A backhoe's mainframe is a welded steel box behind the tractor. This part closes its tractor end and carries hitch loads. Heights are from the floor plate's top; widths are from the centre line.

- Stands on the floor plate; the deck's underside is at 336 mm.
- Side plates meet it with their outer faces at ±262 mm.
- Two seat columns stand on the deck above it, at ±36 mm. In road jolts each presses down with 40 kN.
- Two lugs on its outer face, at ±242 to 254 mm and up to 289 mm high, are pulled upwards with 50 kN each, 108 mm behind the wall.
- Two 19 mm oil hoses pass through at ±70 mm, 199 mm up, with room for a hand to reach fittings inside.
- Swing cylinders lie just inside, up to 150 mm high with their hose elbows.
- Outdoors, in mud. 400 a year.

The wall has to let hoses and a hand through just where the columns want support, so the opening is what needs sizing. I use 8 mm S355 plate, laser cut, welded in and painted.

The window is 400 x 100 mm and starts 151 mm above the floor, so the wall stays closed in front of the cylinders. That leaves 85 mm above it as a beam. With its ends held, two loads of 40 kN at ±36 mm bend its middle with 2.7 kNm; on 9.6 cm³ that is 280 MPa, before counting the help of the deck welded along its top.

The bending is larger still at the beam's ends, 3.9 kNm, so the upper corners get a 50 mm radius; the lower ones have 25 mm. The corners' edges remain the place to strain-gauge. The full width of 524 mm covers the side plates' ends, and leaves solid wall outside the window for the lugs.

CAD program (CadQuery, mm):

```python
"""Rear wall. x runs across from the centre line, y up from the ground, with the floor plate's top at y = 331, and z inward from the outer face."""

from math import cos, radians, tan
import cadquery as cq

rear_x = -530
wall_t = 8
floor_z = 321
floor_t = 10
deck_z = 667
floor_top = floor_z + floor_t
wing_x, wing_y, splay = -280, 240, 5
lintel_h, lintel_r = 85, 50  # the rear wall over its window carries the seat columns, and with them the top link


def side_y(x):
    """The inner face of a side plate."""
    return wing_y - wall_t / cos(radians(splay)) - (x - wing_x) * tan(radians(splay))


half = side_y(rear_x) + wall_t
x0, y0, x1, y1 = -200, 482, 200, deck_z - lintel_h

window = (
    cq.Workplane("XY", origin=(x0, y0, 0))
    .box(x1 - x0, y1 - y0, wall_t, centered=False)
    .edges("|Z and <Y")
    .fillet(25)
    .edges("|Z and >Y")
    .fillet(lintel_r)
)

result = (
    cq.Workplane("XY", origin=(0, floor_top, 0))
    .box(2 * half, deck_z - floor_top, wall_t, centered=(True, False, False))
    .cut(window)
)
```
